- Joins two folding blades to a drone motor; 360 a year, for both senses of rotation.
- Motor face: flat, with a central head 12 mm in diameter and 3 mm high, and two M4 threads 20 mm apart.
- Blade pivots lie 26 mm either side of the axis, on a line at right angles to the M4 threads.
- Blade roots are 20 mm wide and 8 mm thick, with a 1 mm washer on each face.
- Each pivot is a shoulder screw, 6 mm in diameter and 16 mm long, with a head 10 x 4.5 mm. It goes in from the motor's side, and its upper end sits in a 3 mm cap plate held by the same M4 screws.
- Blades must fold at least 90° either way and then stop.
- Loads: about 2 kN outward pull per blade, 3 N m of torque.
- Rain and spray.

Each blade pulls with about 2 kN, so its pivot should be held on both sides. The hub is the lower half of that fork, and a central boss sets the height of the cap.

I mill it from 6061-T6 and anodise it. The base is 8 mm thick. A recess 10.5 mm wide and 4.6 mm deep hides each screw head from the motor face and leaves 3.4 mm round the shoulder. If hub and cap share the pull, the bearing stress there is 1,000 / (3.4 x 6) = 49 MPa.

The boss is 18 mm high overall: 8 mm of base and 10 mm for the blade with its washers. Its 14 mm radius also ends the swing, because the 20 mm wide root meets it at about 113° either way.

A 12 mm bore centres the hub on the motor's head. The shape is symmetrical, so one hub serves both senses.

The part in FreeCAD (millimetres):

```python
"""Prop hub."""

import math
import FreeCAD as App
import Part
from FreeCAD import Vector

CLEAR = {3: 3.4, 4: 4.5, 5: 5.5, 6: 6.6, 8: 9}
SHAFT_HEAD = 12
HUB_T = 8
HUB_BOSS_R = 14
HUB_EYE_R = 10
HUB_SCREW_Y = 10
BLADE_PIVOT = 26
BLADE_ROOT_T = 8
WASHER_T = 1
HUB_H = HUB_T + BLADE_ROOT_T + 2 * WASHER_T
SHOULDER_D = 6
SHOULDER_SEAT = (10.5, 4.6)
SIDES = (1, -1)


def polar(r, degrees):
    return r * math.cos(math.radians(degrees)), r * math.sin(math.radians(degrees))


HUB_SCREWS = [(0, s * HUB_SCREW_Y) for s in SIDES]
BLADE_PIVOTS = [(s * BLADE_PIVOT, 0) for s in SIDES]


def hub_outline():
    lean = math.degrees(math.acos((HUB_BOSS_R + 1 - HUB_EYE_R) / BLADE_PIVOT))
    a, b = polar(HUB_BOSS_R + 1, lean), polar(HUB_EYE_R, lean)
    quarter = [(BLADE_PIVOT + b[0], b[1]), a]
    half = quarter + [(-x, y) for x, y in quarter[::-1]]
    p = [Vector(x, y, 0) for x, y in half + [(-x, -y) for x, y in half]]
    boss = Vector(0, HUB_BOSS_R + 1, 0)
    eye = Vector(BLADE_PIVOT + HUB_EYE_R, 0, 0)
    edges = [
        Part.LineSegment(p[0], p[1]),
        Part.Arc(p[1], boss, p[2]),
        Part.LineSegment(p[2], p[3]),
        Part.Arc(p[3], -eye, p[4]),
        Part.LineSegment(p[4], p[5]),
        Part.Arc(p[5], -boss, p[6]),
        Part.LineSegment(p[6], p[7]),
        Part.Arc(p[7], eye, p[0]),
    ]
    return Part.Face(Part.Wire([e.toShape() for e in edges]))


# the boss ends the blades' swing; hub and cap both carry each blade's shoulder screw, whose lock nut sets the friction
hub = hub_outline().extrude(Vector(0, 0, HUB_T))
hub = hub.fuse(Part.makeCylinder(HUB_BOSS_R, HUB_H)).removeSplitter()
holes = []
for places, d in (([(0, 0)], SHAFT_HEAD), (HUB_SCREWS, CLEAR[4])):
    for x, y in places:
        holes.append(Part.makeCylinder(d / 2, HUB_H + 2, Vector(x, y, -1)))
for x, y in BLADE_PIVOTS:
    holes.append(Part.makeCylinder(SHOULDER_D / 2, HUB_T + 2, Vector(x, y, -1)))
    holes.append(Part.makeCylinder(SHOULDER_SEAT[0] / 2, SHOULDER_SEAT[1] + 1, Vector(x, y, -1)))
for hole in holes:
    hub = hub.cut(hole)

result = hub.removeSplitter()
Part.show(result)
```
